- Joins one suction cup to a gripper bar's vacuum chamber and shuts itself when the cup is uncovered.
- Datum: the bar's underside. The floor there is 8 mm thick, with a G1/8 thread and a 14 mm counterbore 1.5 mm deep for a 9 x 2 O-ring.
- Below hangs a silicone cup. Its neck has a 9.4 mm bore for 8 mm, then a 13.6 mm room 7 mm deep. It pulls with up to 53 N.
- Inside go a 6 mm steel ball and a filter screen, 8 mm in diameter and 4 mm long. Neither may ever fall out.
- The ball must shut at about 15 NL/min and stay open at 11. Once shut, about 5 NL/min must still pass, so that the cup grips porous board.
- The screen is to be brushed with the cup off, and the valve replaced from below.
- 17,400 a year, in dusty halls.

Turning 17,400 valve bodies a year would cost far more than a mould, so thread, valve and barb are moulded as one piece in PA6-GF30.

- The ball rests on the screen in a 7 mm bore and rises 2.1 mm to a 3.5 mm seat. A groove 1 mm wide, reaching 2.35 mm from the axis, leaves about 0.5 mm² open past the shut ball.
- The screen slips into an 8.1 mm bore. A rim on the tip is then heat-staked 0.5 mm over its edge, since a press fit can't be relied on in a moulded bore that swells.
- The 10.5 mm stem stretches the cup's neck by 12%, and a 13 mm barb holds it.
- A hexagon collar, 22 mm across flats, takes a socket. The O-ring is captive behind the thread.
- The weakest section, at the thread relief, is 42 mm²: 53 N gives 1.3 MPa.
- The ball's bore and the outlet have 0.6° of draft.

The part in build123d (millimetres):

```python
"""Nipple."""

import math
from build123d import *

G8 = 9.73
LEAD_IN = 0.3
NECK_GRIP = 8
COLLAR_D, COLLAR_FLATS, COLLAR_HEIGHT = 24.5, 22, 3
NIPPLE_THREAD, NIPPLE_BORE, NIPPLE_LEAD = 8, 4, 0.6
NIPPLE_RELIEF_D, NIPPLE_RELIEF, NIPPLE_ROOT = 8.4, 1.8, 0.4  # the O-ring is captive here, behind the thread
STEM_D, BARB_D, BARB_TIP_D, BARB_LENGTH, BARB_LAND = 10.5, 13, 10.6, 5.5, 0.6  # the stem stretches the cup's neck by 12%
CORE_DRAFT, COLLAR_DRAFT, COLLAR_LAND_D = 0.6, 2, 17
BARB_Z = -COLLAR_HEIGHT - NECK_GRIP
NIPPLE_TIP_Z = BARB_Z - BARB_LENGTH
BALL_BORE = 7
SEAT_D = 3.5
SEAT_Z = -5
SEAT_LAND = 1.5
THROTTLE_WIDTH, THROTTLE_REACH = 1, 2.35
SCREEN_D = 8
SCREEN_LENGTH = 4
SCREEN_PLAY = 0.1
RIM_D, RIM_HEIGHT, STAKED_BORE, STAKED_HEIGHT = 9.7, 1, 7, 0.6  # a rim on the barb's tip, which a hot punch turns in over the screen's ferrule
SCREEN_Z = NIPPLE_TIP_Z + SCREEN_LENGTH


def nipple_corners(staked):
    """The nipple as (radius, z): its outside downward, the valve's bore up to the top of the seat's land."""
    taper, draft = (COLLAR_D - COLLAR_LAND_D) / 2 * math.tan(math.radians(COLLAR_DRAFT)), math.tan(math.radians(CORE_DRAFT))
    outside = [(G8 / 2 - NIPPLE_LEAD, NIPPLE_THREAD), (G8 / 2, NIPPLE_THREAD - NIPPLE_LEAD),
               (G8 / 2, NIPPLE_RELIEF), (NIPPLE_RELIEF_D / 2, NIPPLE_RELIEF - NIPPLE_ROOT), (NIPPLE_RELIEF_D / 2, NIPPLE_ROOT), (NIPPLE_RELIEF_D / 2 + NIPPLE_ROOT, 0),
               (COLLAR_LAND_D / 2, 0), (COLLAR_D / 2, -taper), (COLLAR_D / 2, taper - COLLAR_HEIGHT), (COLLAR_LAND_D / 2, -COLLAR_HEIGHT),
               (STEM_D / 2 + NIPPLE_ROOT, -COLLAR_HEIGHT), (STEM_D / 2, -COLLAR_HEIGHT - NIPPLE_ROOT), (STEM_D / 2, BARB_Z), (BARB_D / 2, BARB_Z), (BARB_D / 2, BARB_Z - BARB_LAND), (BARB_TIP_D / 2, NIPPLE_TIP_Z)]
    screen, land = (SCREEN_D + SCREEN_PLAY) / 2, SEAT_Z + SEAT_LAND
    end = NIPPLE_TIP_Z - (STAKED_HEIGHT if staked else RIM_HEIGHT)
    outside += [(RIM_D / 2, NIPPLE_TIP_Z), (RIM_D / 2, end)]
    mouth = [(STAKED_BORE / 2, end), (STAKED_BORE / 2, NIPPLE_TIP_Z), (screen, NIPPLE_TIP_Z)] if staked else [(screen + LEAD_IN, end), (screen, end + LEAD_IN)]
    valve = [*mouth, (screen, SCREEN_Z), (BALL_BORE / 2 + (SEAT_Z - SCREEN_Z) * draft, SCREEN_Z),
             (BALL_BORE / 2, SEAT_Z), (SEAT_D / 2, SEAT_Z), (SEAT_D / 2, land)]
    return outside, valve, [(NIPPLE_BORE / 2, land), (NIPPLE_BORE / 2 + (NIPPLE_THREAD - land) * draft, NIPPLE_THREAD)]


def throttle_groove():
    with BuildPart() as groove:
        with Locations((0, 0, SEAT_Z)):
            Box(THROTTLE_REACH, THROTTLE_WIDTH, SEAT_LAND, align=(Align.MIN, Align.CENTER, Align.MIN))
    return groove.part


staked = True

outside, valve, outlet = nipple_corners(staked)
with BuildPart() as nipple:
    with BuildSketch(Plane.XZ):
        Polygon(*outside, *valve, *outlet, align=None)
    revolve(axis=Axis.Z)
    with BuildSketch():
        RegularPolygon(COLLAR_FLATS / 2, 6, major_radius=False)
    extrude(amount=COLLAR_D, both=True, mode=Mode.INTERSECT)
    add(throttle_groove(), mode=Mode.SUBTRACT)

result = nipple.part
```
